- Joins a stepper motor to a feed screw and takes the screw's thrust, at the end of a slide's base plate.
- Datum: screw axis, at the plate's end face. Distances run toward the motor.
- Plate end: starts 15 below the axis; 12 mm thick on one slide, 15 on the other. M5 threads 33.5 to each side and 4 mm dowels 22 to each side, all 21 below.
- Two 608 bearings (22 outside, 14 together) start at the datum. A retainer on that side uses M4 screws 16 to each side.
- Behind them on the screw: a 3 mm sleeve, a 7 mm lock nut, then a clamp coupling 20 across and 20 long, whose screws need a key from the side.
- Motor: NEMA 23, 38.1 pilot, M5 on a 47.14 square, shaft 15 long.
- Thrust: 590 N either way. Dust and spray. 40 a year.

Motor and screw must share one axis, so bearing seat and pilot bore are cut in one solid block of 6061, milled from both ends.

The length follows the stack: bearings, sleeve and nut end at 24 mm, the coupling lies from 25 to 45, and the motor's face is at 50. The 38.1 pilot bore runs inward to leave a 3 mm shoulder behind the bearings. A 25 mm window at the coupling's middle lets the key in; a ribbed 25 mm blanking plug then shuts it against dust and spray.

The body is 57 square, just over the motor's flange. At the plate it widens to 78 for the two M5 screws. When the screw pulls the housing off the plate, it tips about the thinner plate's far edge, 27 mm from the axis and 6 from the screws. So each screw takes 590 x 27 / 6 / 2 = 1.3 kN, well below an M5's preload.

Two dowel holes bring the housing back into line after repair.

The model, in CadQuery:

```python
"""Drive housing. Holds a feed screw's fixed bearings and its motor in line; it is dowelled to the end of the rail's plate.

Z is the screw's axis, from the plate's end face toward the motor; the plate lies below the axis, toward -Y.
"""

import math
import cadquery as cq

CLEAR = {3: 3.4, 4: 4.5, 5: 5.5, 6: 6.6, 8: 9, 10: 11}
CORE = {3: 2.5, 4: 3.3, 5: 4.2, 6: 5, 8: 6.8, 10: 8.5}
PITCH = {3: 0.5, 4: 0.7, 5: 0.8, 6: 1, 8: 1.25, 10: 1.5}
DOWEL_D, DOWEL_L, DOWEL_CORE = 4, 16, 3.9  # ISO 2338, half in each of two reamed holes
KEY_WINDOW = 25
LEAD_IN = 0.5
BEARINGS = {"608": (8, 22, 7), "698": (8, 19, 6), "6001": (12, 28, 8), "6004": (20, 42, 12), "6202": (15, 35, 11), "6804": (20, 32, 7)}
TIGHT = 0.02
SLIP = 0.02
SEAT_FITS = {"6202": -0.09, "698": SLIP, "6001": SLIP}  # for other parts' bearings; the 608 isn't listed, so its seat is N7
SEATS = {name: outside + SEAT_FITS.get(name, -TIGHT) for name, (_, outside, _) in BEARINGS.items()}
SCREW_H = 15
NEMA_HOLES = 47.14
NEMA_PILOT = 38.1
DRIVE_BODY, DRIVE_L, DRIVE_FLANGE, DRIVE_FOOT, DRIVE_DOWELS, DRIVE_WINDOW = 57, 50, (78, 12), (33.5, 6), 22, 35
RETAINER_SCREWS = 16
STANDING = (True, True, False)


def tap(points, size, depth):
    """A blind thread, drilled three pitches deeper."""
    return points.cboreHole(CORE[size], size, depth, depth + math.ceil(3 * PITCH[size]))


def ream(d, depth):
    """A dowel's blind hole, with room under the reamer; it ends in the drill's point."""
    end = depth + 0.5
    tip = end + DOWEL_CORE / 2 / math.tan(math.radians(59))
    return (
        cq.Workplane("XZ")
        .polyline([(0, 0), (d / 2, 0), (d / 2, end), (DOWEL_CORE / 2, end), (0, tip)])
        .close()
        .revolve(360, (0, 0), (0, 1))
    )


END_SCREWS, END_DOWELS = ([(s * x, DRIVE_FOOT[1]) for s in (-1, 1)] for x in (DRIVE_FOOT[0], DRIVE_DOWELS))  # for a drive housing
FIXED_SEAT = 2 * BEARINGS["608"][2]
DRIVE_FOOT_HOLES, DRIVE_DOWEL_HOLES = ([(x, -SCREW_H - y) for x, y in points] for points in (END_SCREWS, END_DOWELS))
RETAINER_HOLES = [(-RETAINER_SCREWS, 0), (RETAINER_SCREWS, 0)]

housing = (
    cq.Workplane("XY")
    .box(DRIVE_FLANGE[0], DRIVE_BODY, DRIVE_FLANGE[1], centered=STANDING)
    .union(cq.Workplane("XY").box(DRIVE_BODY, DRIVE_BODY, DRIVE_L, centered=STANDING))
)

housing = (
    housing.faces("<Z").workplane(origin=(0, 0, 0))
    .cboreHole(18, SEATS["608"], FIXED_SEAT)
    .faces("<Z").edges("%CIRCLE").chamfer(LEAD_IN)
    .faces(">Z").workplane(origin=(0, 0, 0))
    .hole(NEMA_PILOT, DRIVE_L - FIXED_SEAT - 3)
    .faces(">Z").edges("%CIRCLE").chamfer(LEAD_IN)
)

housing = tap(
    housing.faces(">Z").workplane(origin=(0, 0, 0))
    .rect(NEMA_HOLES, NEMA_HOLES, forConstruction=True).vertices(),
    5, 13,
)
housing = tap(housing.faces("<Z").workplane(origin=(0, 0, 0)).pushPoints(RETAINER_HOLES), 4, 9)

# the underside's workplane has its y toward -Y
housing = (
    housing.faces("<Z").workplane(origin=(0, 0, 0))
    .pushPoints([(x, -y) for x, y in DRIVE_FOOT_HOLES])
    .hole(CLEAR[5], DRIVE_FLANGE[1])
)

dowel_hole = ream(DOWEL_D + SLIP, DOWEL_L / 2 + 1)
for x, y in DRIVE_DOWEL_HOLES:
    housing = housing.cut(dowel_hole.translate((x, y, 0)))

window = cq.Workplane("XZ", origin=(0, 0, DRIVE_WINDOW)).circle(KEY_WINDOW / 2).extrude(-DRIVE_BODY / 2)

result = housing.cut(window)
```
